This half of a bench shear's frame carries the sheet and the fixed blade, stands on steel feet under its ends, and holds the upper frame plate, 20 mm of steel; 2,000 are made a year. From its rear end, underside and far face, the table under the sheet is 70 mm up; the blade, 200 × 30 × 11.5 mm plus a 1 mm shim behind, starts 95 mm along and 42 mm up, stands 0.33 mm beyond the far face and has M10 threads 125, 177, 229 and 281 mm along, 57 mm up; the upper plate lies 10 mm beyond the far face, and cut strip passes below its lower edge, which climbs from 37 mm up at the rear to 58 mm at 71 mm along and 71 mm at 85 mm. Cutting presses the blade down with 18 kN up to 183 mm along, and the 0.15 mm blade gap must stay true.

Whatever joins the two frame plates must stay above the passing strip. That leaves a wedge below table height, 33 mm high at the rear and running out towards the blade. I make it 82 mm long, nearly all the length there is, because 18 kN acts about 150 mm ahead of its centre and twists it with 2.7 kN m. Local yielding there is still to be tested.

Plate and wedge are milled from one piece of S355, 35 mm thick. Clearing the face around the wedge makes about 1.5 kg of chips, but a separate spacer would need a second full-strength weld at the most loaded place.

The blade sits on a ledge with 42 mm of steel below it, so the screws in their 11 mm holes only clamp. The seat is 12.17 mm deep and leaves 12.8 mm behind for them. A round relief of 8 mm radius clears the blade's square rear corner. The seat is finished after welding and stress relief, because the blade gap depends on it.

The part in CadQuery (millimetres):

```python
"""Lower plate.

x runs from the rear end. y runs up from the underside of the feet, 5 mm below the plate's own underside.
z = 0 is the far face, and the wedge stands on it toward -z.
"""

import cadquery as cq

SIDE = 0.02  # play between the moving blade and the upper plate's face
LENGTH = 295
FOOT_T = 5
LOWER_H, LOWER_T = 70, 25
TABLE = FOOT_T + LOWER_H
NECK_L, NECK_T = 82, 10  # the offset to the upper plate is a wedge that is left standing on the lower one
FACING = 2
FACE_Y = NECK_T + FACING
RAMP = [(0, 42), (71, 63), (85, 76)]  # a lead-in turns the cut strip down, and it runs on under the neck at the blades' own angle
THROAT_R = 15
KNIFE_L, KNIFE_H, KNIFE_T = 200, 30, 11.5  # lower blade
KNIFE_X, EDGE_Z = LENGTH - KNIFE_L, TABLE + 2
KNIFE_Z = EDGE_Z - KNIFE_H
SCREW_HOLE = 11
KNIFE_SCREWS = [(30 + 52 * i, KNIFE_H / 2) for i in range(4)]
BLADE_T = 11.5
GAP = 0.15
SHIM_T = 1
BLADE_Y = FACE_Y - SIDE
KNIFE_Y = BLADE_Y - BLADE_T - GAP
SEAT_DEPTH, SEAT_R = KNIFE_T + SHIM_T - KNIFE_Y, 8

neck = (
    cq.Workplane("XY")
    .polyline([*RAMP, (0, RAMP[-1][1])])
    .close()
    .extrude(-NECK_T)
    .edges(cq.selectors.NearestToPointSelector((*RAMP[1], -NECK_T / 2)))
    .fillet(THROAT_R)
    .intersect(cq.Workplane("XY", origin=(0, 0, -NECK_T)).box(NECK_L, TABLE, NECK_T, centered=False))
)

# blade seat, with a round relief for the blade's corner
knife_plane = cq.Workplane("XY", origin=(KNIFE_X, KNIFE_Z, 0))
seat = knife_plane.box(KNIFE_L, KNIFE_H, SEAT_DEPTH, centered=False).union(
    knife_plane.center(0, SEAT_R).circle(SEAT_R).extrude(SEAT_DEPTH)
)
screw_holes = (
    cq.Workplane("XY", origin=(KNIFE_X, KNIFE_Z, 0))
    .pushPoints(KNIFE_SCREWS)
    .circle(SCREW_HOLE / 2)
    .extrude(LOWER_T)
)

result = (
    cq.Workplane("XY", origin=(0, FOOT_T, 0))
    .box(LENGTH, LOWER_H, LOWER_T, centered=False)
    .union(neck)
    .cut(seat)
    .cut(screw_holes)
)
```
